- Closes the tail of a pool robot and lets out the water of two pumps. Its outer face looks rearward and 36° up.
- Datum: middle of the lower edge, on the outer face; x across, "up" along the face, "behind" square to it.
- Two vertical pump ducts, 53 bore, at x ±90. Each axis meets the outlet's axis 31 up and 41 behind. The ducts end on the mitre plane there, each with a foam ring 3 thick, to be squeezed to 2.
- Side bosses for 3.5 mm screws: outer faces at x ±141, 19 up, 13 behind.
- Two windows, 18.8 x 10.8 and 1.5 thick, are glued in flush with the outer face, their middles at x ±137, 23 up.
- Below: the top of the rear wall. Above: the shell's rim, supplied as a curve, with foam tape behind it. The wheels leave a width of 313.
- Flow: 8.5 m³/h an outlet.
- A 12 mm test finger must not enter.
- Pool water and sun; 30,000 needed yearly.

I make face, grilles and upper duct legs as one ASA moulding, so that no joint lies between duct and vent. It is drawn along the ducts, square to the face, which leaves only the holes in the two screw ears to slides.

The face is 3 mm thick. Each vent is 51 mm across with four bars, 2.6 mm wide at a pitch of 10.2. The gaps are 7.6 mm, and 8.9 mm at top and bottom, so the test finger stays out while about three quarters of the circle stays open.

Behind each vent a duct runs back and is cut parallel to the mitre plane, 2 mm short of it, which gives the foam its squeeze. The ears are about 2.5 mm thick and lie flat on the side bosses, so the screws go in from the sides and none shows on the face. The top edge stops 0.3 mm under the shell's rim.

CAD program (CadQuery, mm):

```python
"""Tail panel. The leaning face of the tail: two louvred vents, and behind each the upper leg of its duct. Two ears screw it to the side walls."""

import math
import cadquery as cq

WALL = 3
DRAFT = 0.7
SLOPE = math.tan(math.radians(DRAFT))
ROOT = 0.8
SIDES = (1, -1)  # the robot's right and left: the panel's x runs to the right
CLEAR = 3.8
AXLE_Y = 157.5
CHEEK_X = 154.5
TAIL_R, TAIL_Z, TAIL_LEAN = 78, 122, 36
TAIL_SCREW, TAIL_BOSS_X, TAIL_EAR_T = (19, -13), 141, 2.5  # up the tail panel and behind its face
VENT_X, VENT_UP, VENT_D, LOUVRES = 90, 31, 51, 4
TAIL_WINDOW = (137, 23)
TAIL_BEAD, TAIL_BEAD_W = [(0, 8), (72, 1)], 2.6  # the crease under the vents: half of its lower edge
PUMP_Y = 184
DUCT_D = 53
DUCT_GAP = 2


def polar(r, angle, centre=(0, 0)):
    return centre[0] + r * math.cos(math.radians(angle)), centre[1] + r * math.sin(math.radians(angle))


TAIL_Y = AXLE_Y + TAIL_R
TAIL = cq.Plane((0, TAIL_Y, TAIL_Z), (-1, 0, 0), (0, *polar(1, TAIL_LEAN)))
VENT = TAIL.origin + TAIL.yDir * VENT_UP


def block(points, z0, z1, draft=DRAFT):
    """An outline at z0, drawn to z1, where it is smaller by the draft."""
    near = cq.Wire.makePolygon([(x, y, z0) for x, y in points], close=True)
    far = near.offset2D(-abs(z1 - z0) * math.tan(math.radians(draft)), "intersection")[0]
    return cq.Workplane(obj=cq.Solid.makeLoft([near, far.translate(cq.Vector(0, 0, z1 - z0))], True))


def oblong(w, h, at=(0, 0)):
    return [(at[0] + a * w / 2, at[1] + b * h / 2) for a, b in ((-1, -1), (1, -1), (1, 1), (-1, 1))]


SHELL_NET = [
    [(0, -236, 79), (40, -236, 79), (78, -236, 79), (104, -236, 79), (122, -236, 79), (135, -236, 79), (143, -236, 79), (148, -236, 79), (152, -236, 79), (154.5, -235.5, 79)],
    [(0, -235.5, 90), (40, -235.5, 90), (78, -235.5, 90), (104, -235.5, 90), (122, -235.5, 90), (135, -235.5, 90), (143, -235.5, 90), (148, -235.5, 90), (152, -235.5, 90), (155, -235, 90)],
    [(0, -234.5, 105), (40, -234.5, 105), (78, -234.5, 105), (104, -234.5, 106), (122, -234.5, 106), (135, -234.5, 106), (143, -234.5, 106), (148, -234.5, 106), (152, -234.5, 106), (155.7, -234, 106)],
    [(0, -232, 119), (40, -232, 119), (78, -232, 120), (104, -233, 122), (122, -233, 123), (135, -233, 124), (143, -233, 124), (148, -233, 124), (153, -233, 123), (156.3, -233, 122)],
    [(0, -221, 126), (40, -221, 126), (78, -222, 127), (104, -223, 130), (124, -223, 134), (142, -223, 139), (152, -223, 141), (160, -223, 142), (171, -223, 141), (174, -222, 139)],
    [(0, -200, 131), (40, -200, 131), (78, -200, 131), (108, -200, 133), (132, -200, 140), (153, -201, 156), (159, -201, 161), (165, -201, 161), (186, -201, 160), (188.5, -198.5, 155.5)],
    [(0, -178, 133), (40, -178, 133), (80, -178, 133), (112, -177, 133), (134, -175, 139), (153, -174, 161), (159, -174, 169), (165, -174, 169), (188, -174, 169), (189.5, -173, 163.5)],
    [(0, -150, 133), (42, -150, 133), (84, -150, 133), (115, -150, 133), (135, -147, 137), (153, -144, 160), (159, -143, 169), (165, -143, 169), (188, -143, 169), (189.5, -143.5, 163.5)],
    [(0, -122, 133), (44, -122, 133), (88, -122, 133), (118, -122, 133), (136, -120, 134), (153, -116, 151), (159, -113, 158), (165, -112, 158), (186, -112, 158), (188, -114, 153.5)],
    [(0, -100, 133), (44, -100, 133), (88, -100, 133), (118, -100, 133), (136, -98, 133), (150, -96, 138), (158, -94, 142), (166, -93, 143), (181, -92, 142), (184, -93, 137.5)],
    [(0, -80, 133), (42, -80, 133), (84, -80, 133), (112, -80, 133), (128, -80, 133), (138, -80, 134), (144, -79, 134), (149, -78, 134), (154, -76, 134), (156, -74, 130)],
    [(0, -52, 135), (40, -52, 135), (78, -52, 135), (104, -52, 135), (118, -52, 135), (126, -52, 135), (131, -52, 135), (135, -52, 135), (139, -52, 134), (141, -51, 130)],
    [(0, -15, 146), (40, -15, 146), (78, -15, 146), (104, -15, 145), (119, -15, 142), (128, -15, 139), (133, -15, 138), (137, -15, 137), (142, -15, 136), (144, -15, 132)],
    [(0, 30, 160), (40, 30, 160), (78, 30, 160), (104, 30, 159), (121, 30, 154), (134, 30, 149), (141, 30, 146), (146, 30, 144), (152, 30, 142), (154, 30, 138)],
    [(0, 75, 167), (38, 75, 167), (74, 75, 167), (102, 75, 167), (124, 75, 163), (142, 75, 159), (153, 75, 156), (160, 75, 154), (167, 75, 152), (169, 75, 147)],
    [(0, 110, 168), (34, 110, 168), (68, 110, 169), (96, 110, 171), (122, 110, 168), (146, 110, 166), (162, 110, 165), (173, 110, 164), (183, 110, 162), (185, 110, 155)],
    [(0, 142, 166), (30, 142, 166), (62, 142, 170), (90, 142, 175), (118, 142, 171), (146, 142, 169), (165, 142, 172), (177, 142, 174), (188, 142, 173), (189.5, 142, 164.5)],
    [(0, 176, 160), (28, 176, 160), (56, 172, 167), (87, 168, 181), (114, 170, 170), (144, 174, 167), (165, 175, 171), (177, 176, 173), (188, 176, 172), (189.5, 175, 163.5)],
    [(0, 203, 153), (28, 203, 153), (55, 196, 161), (87, 182, 189), (112, 191, 168), (143, 197, 162), (164, 201, 162), (176, 204, 163), (187, 204, 162), (188.5, 201, 154)],
    [(0, 220, 150), (30, 220, 149), (53, 214, 156), (87, 189, 191), (112, 206, 167), (143, 212, 159), (164, 216, 154), (175, 219, 152), (186, 219, 151), (187.5, 215, 145)],
    [(0, 223, 146), (30, 223, 145), (53, 217, 152), (87, 193, 187), (112, 209, 163), (143, 215, 155), (164, 219, 150), (175, 222, 148), (185, 222, 147), (186.5, 218, 141.5)],
]


def curve(points, t):
    """The point at t, 0 to 1, on the cubic B-spline of these control points."""
    spans = len(points) - 3
    k = min(max(int(t * spans), 0), spans - 1)
    knots = [min(max(i, 0), spans) / spans for i in range(k - 2, k + 4)]
    p = points[k:k + 4]
    for r in (1, 2, 3):
        shares = [(t - knots[i + r - 1]) / (knots[i + 3] - knots[i + r - 1]) for i in range(4 - r)]
        p = [tuple(a + (b - a) * s for a, b in zip(p[i], p[i + 1])) for i, s in enumerate(shares)]
    return p[0]


def sculpted(net):
    """The surface of a net and its mirror: u runs from the right edge to the left, v from front to rear."""
    columns = list(zip(*([(-x, y, z) for x, y, z in row[:0:-1]] + row for row in net)))
    return lambda u, v: cq.Vector(*curve([curve(column, v) for column in columns], u))


shell_skin = sculpted(SHELL_NET)


def normal(skin, u, v, step=1e-4):
    return (skin(u + step, v) - skin(u - step, v)).cross(skin(u, v + step) - skin(u, v - step)).normalized()


def sunk(skin, depth):
    """The surface that lies this deep under a skin."""
    return lambda u, v: skin(u, v) - normal(skin, u, v) * depth


def steps(a, b, count):
    return [a + (b - a) * i / count for i in range(count + 1)]


def tail_edge(drop=0.3):
    """Points along the top of the tail panel, just under the shell's rim."""
    return [(p.x, p.y - drop) for p in (TAIL.toLocalCoords(sunk(shell_skin, WALL)(u, 1)) for u in steps(0.16, 0.84, 34))]


rim, (up, deep) = tail_edge(), TAIL_SCREW
top = [(CHEEK_X, rim[0][1]), *rim[1:-1], (-CHEEK_X, rim[-1][1])]
length, bar = (VENT.y - PUMP_Y) / TAIL.zDir.y, VENT_D / (LOUVRES + 1)
vents = [(s * VENT_X, VENT_UP) for s in SIDES]
bead = [(-x, y) for x, y in TAIL_BEAD[:0:-1]] + TAIL_BEAD

# The panel
tail = (
    cq.Workplane("XY")
    .moveTo(*top[0])
    .spline(top[1:], includeCurrent=True)
    .lineTo(-CHEEK_X, 0)
    .lineTo(CHEEK_X, 0)
    .close()
    .extrude(-WALL)
)

# The ducts, cut off at the mitre of their elbows
turn = math.radians((90 - TAIL_LEAN) / 2)
mitre = cq.Plane((0, VENT_UP, -length), (1, 0, 0), (0, math.sin(turn), math.cos(turn)))
below = cq.Workplane(mitre).workplane(offset=DUCT_GAP).rect(300, 120).extrude(-60)
tall = length + 20 - WALL
outer, inner = (DUCT_D + 5 - 40 * SLOPE) / 2, (DUCT_D + 40 * SLOPE) / 2
for x, y in vents:
    foot = cq.Vector(x, y, -length - 20)
    duct = cq.Workplane(obj=cq.Solid.makeCone(outer, outer + tall * SLOPE, tall, foot))
    bore = cq.Workplane(obj=cq.Solid.makeCone(inner, inner - tall * SLOPE, tall, foot))
    tail = tail.union(duct.cut(bore).cut(below))
tail = (
    tail.edges("%CIRCLE")
    .filter(lambda e: abs(e.Center().z + WALL) < 0.01 and e.radius() > DUCT_D / 2 + 2)
    .fillet(ROOT)
)

# The raised rings round the vents, the crease and the ears
ring = (
    cq.Workplane("XZ")
    .polyline([(VENT_D / 2 + 0.5, 0), (VENT_D / 2 + 3.5, 0), (VENT_D / 2 + 2.8, 1), (VENT_D / 2 + 1.2, 1)])
    .close()
    .revolve(360, (0, 0, 0), (0, 1, 0))
)
for x, y in vents:
    tail = tail.union(ring.translate((x, y, 0)))
tail = tail.union(block(bead + [(x, y + TAIL_BEAD_W) for x, y in bead[::-1]], 0, 0.7, 35))
for s in SIDES:
    tail = tail.union(block(oblong(TAIL_EAR_T + 0.2, 12, at=(s * (TAIL_BOSS_X + TAIL_EAR_T / 2), up)), -WALL, deep - 5, 0.55))

# The openings between the louvres
bars = cq.Workplane("XY").rarray(1, bar, 1, LOUVRES).rect(VENT_D + 2, 2.6).extrude(-WALL)
openings = cq.Workplane("XY").circle(VENT_D / 2).extrude(-WALL).cut(bars)
for x, y in vents:
    tail = tail.cut(openings.translate((x, y, 0)))

# The windows, and the screw holes in the ears
x, y = TAIL_WINDOW
for s in SIDES:
    recess = (
        cq.Workplane("XY")
        .polyline([(s * (x - 15), y + 13), (s * (x - 13), y - 19), (s * (x + 14), y - 3), (s * (x + 14), y + 8)])
        .close()
        .extrude(-0.6)
        .edges("|Z")
        .fillet(3)
    )
    window = cq.Workplane("XY").center(s * x, y).rect(19, 11).extrude(-1.6).edges("|Z").fillet(3)
    screw = cq.Workplane("YZ", origin=(s * (TAIL_BOSS_X - 0.5), up, deep)).circle(CLEAR / 2).extrude(s * 4.5)
    tail = tail.cut(recess).cut(window).cut(screw)

result = tail
```
